Four upright tube ends carry our conveyor, and each must take the stud of a levelling foot. I need the piece that goes between, 1200 a year.

The tube is stainless, 50.8 mm outside and 46.8 mm inside, cut square. With its end face as zero, it runs straight for 93 mm upward. The foot has an M16 stud on the tube's axis, which reaches 42 mm up inside at the normal setting and is screwed up or down to level the machine. A thin lock nut, 24 mm across flats, is tightened from below against your piece.

Each foot bears up to 350 N. The piece will be welded to the tube, in plain view just above a floor that is often wet.

The job is a thread on the tube's axis and a firm seat for the load. I turn the plug from 304 bar, which welds to the tube, and tap it right through so that the stud can pass up inside.

A rim 3 mm thick and as wide as the tube lies under its end face. The 350 N then goes straight from plug to tube, and the weld only has to hold the two together. The rim's lower edge has a 1 mm chamfer, and its flat underside is the seat for the lock nut.

Above the rim a step of 46.4 mm, 3 mm long, centres the plug in the bore with 0.4 mm of play.

The thread should be about as long as the stud is thick, so the plug is 16 mm high. Only a 26 mm boss goes up that far. Keeping the full width would add about 90 g to each plug.

The part in build123d (millimetres):

```python
"""Leg plug. The rim's underside lies on z = 0, so the tube's end face is at z = 3; z points up into the tube."""

from functools import cache
from build123d import *

LEG_D = 50.8
BOW_WALL = 2
LEG_PLUG_RIM = 3
LEG_PLUG_H = 16


def turn(*corners, mode=Mode.ADD):
    """Revolves an outline of (diameter, z) corners about z."""
    with BuildPart(mode=Mode.PRIVATE) as body:
        with BuildSketch(Plane.XZ):
            Polygon(*[(d / 2, z) for d, z in corners], align=None)
        revolve(axis=Axis.Z)
    add(body.part, mode=mode)


@cache
def make_leg_plug():
    inside = LEG_D - 2 * BOW_WALL - 0.4
    with BuildPart() as plug:
        turn((16, 0), (LEG_D - 2, 0), (LEG_D, 1), (LEG_D, LEG_PLUG_RIM), (inside, LEG_PLUG_RIM), (inside, 6), (26, 6), (26, LEG_PLUG_H), (16, LEG_PLUG_H))  # M16 for the foot
    return plug.part


result = make_leg_plug()
```
